This side rail joins the front of a bench mill's base to the post that carries its cutting head. Four a year are needed, for left and right alike.

Measure from the rail's front end and from the bench:

- The front end butts against a cross member 30 mm square. An inside corner bracket bolts to the rail's inner face 22 mm back, at a height of 15 mm.
- The rear end butts against a post 30 mm wide, 305 mm back. A bracket in the upper corner has its bolt 22 mm ahead of the post.
- On the right, a stop-switch box bolts to the outer face at 32 and 88 mm, and cable clips at 120 and 275 mm, all 15 mm high.
- The brackets' bolts are M6, those of the box and clips M5. All screw into T-slot nuts made for an 8 mm slot.
- The rail rests on the bench. Rail and upper bracket together must stay below 135 mm, where the head passes.
- The post rocks fore and aft with up to 5 N m.

The rocking moment decides the height. A 30 mm square rail would put the upper bracket low on the post. I take a 30 x 60 mm profile: it lifts the bracket's corner to 60 mm, and bending stiffness grows roughly with the cube of the height. The top of the bracket still stays well under the 135 mm limit.

The material is 6063 slotted profile, sawn square at 305 mm. Each side has two slots, and the lower one is centred 15 mm above the bench, where the front bracket, switch box and clips need it. The slot in the top takes the rear bracket. Nothing is drilled, so the same piece fits left or right and the box can be shifted along it. A hollow chamber between the two halves of the section saves weight.

The model, in build123d:

```python
"""Front rail. Its length runs along z and y points up, with the origin in the middle: the front end is at z = 152.5, the bench at y = -30."""

from build123d import *

GRID = 30
PROFILE_RADIUS, CORE_HOLE, CORNER_VOID, CORNER_WALL = 2, 6.8, 3.6, 1.6
SLOT_MOUTH, SLOT_WIDTH, SLOT_LIP, SLOT_DEPTH, SLOT_FLOOR = 8.2, 16.5, 2.2, 9, 9
RAIL_WALL, RAIL_VOID = 2, 9.6
FRONT_RAIL_LENGTH = 305
RAIL_HEIGHT = 60


def slot_outline(mouth, width, lip, depth, floor):
    """A T-slot that opens toward +y at the origin."""
    knee = depth - (width - floor) / 2
    half = [(mouth / 2, 0), (mouth / 2, -lip), (width / 2, -lip), (width / 2, -knee), (floor / 2, -depth)]
    return [(-x, y) for x, y in half] + half[::-1]


def profile_section(height):
    """The 30 x 30 or 30 x 60 section."""
    cores = [(0, (k + 0.5) * GRID - height / 2) for k in range(height // GRID)]
    slots = [Location((0, s * height / 2), 90 - 90 * s) for s in (1, -1)]
    slots += [Location((s * GRID / 2, y), -90 * s) for _, y in cores for s in (1, -1)]
    inset = 2 * CORNER_WALL + CORNER_VOID
    with BuildSketch() as section:
        RectangleRounded(GRID, height, PROFILE_RADIUS)
        with Locations(*slots):
            Polygon(*slot_outline(SLOT_MOUTH, SLOT_WIDTH, SLOT_LIP, SLOT_DEPTH, SLOT_FLOOR), align=None, mode=Mode.SUBTRACT)
        with Locations(*cores):
            Circle(CORE_HOLE / 2, mode=Mode.SUBTRACT)
        with GridLocations(GRID - inset, height - inset, 2, 2):
            RectangleRounded(CORNER_VOID, CORNER_VOID, 0.8, mode=Mode.SUBTRACT)
        if height > GRID:
            Rectangle(GRID - 2 * RAIL_WALL, RAIL_VOID, mode=Mode.SUBTRACT)
            roof = [(SLOT_FLOOR / 2 + SLOT_DEPTH, 0), (SLOT_FLOOR / 2, SLOT_DEPTH), (-SLOT_FLOOR / 2, SLOT_DEPTH)]
            with BuildSketch(mode=Mode.SUBTRACT):
                Polygon(*roof, *[(-x, -y) for x, y in roof], align=None)
                Rectangle(GRID - 2 * RAIL_WALL, height, mode=Mode.INTERSECT)
    return section.sketch


height = RAIL_HEIGHT
length = FRONT_RAIL_LENGTH

with BuildPart() as bar:
    extrude(profile_section(height), amount=length / 2, both=True)

result = bar.part
```
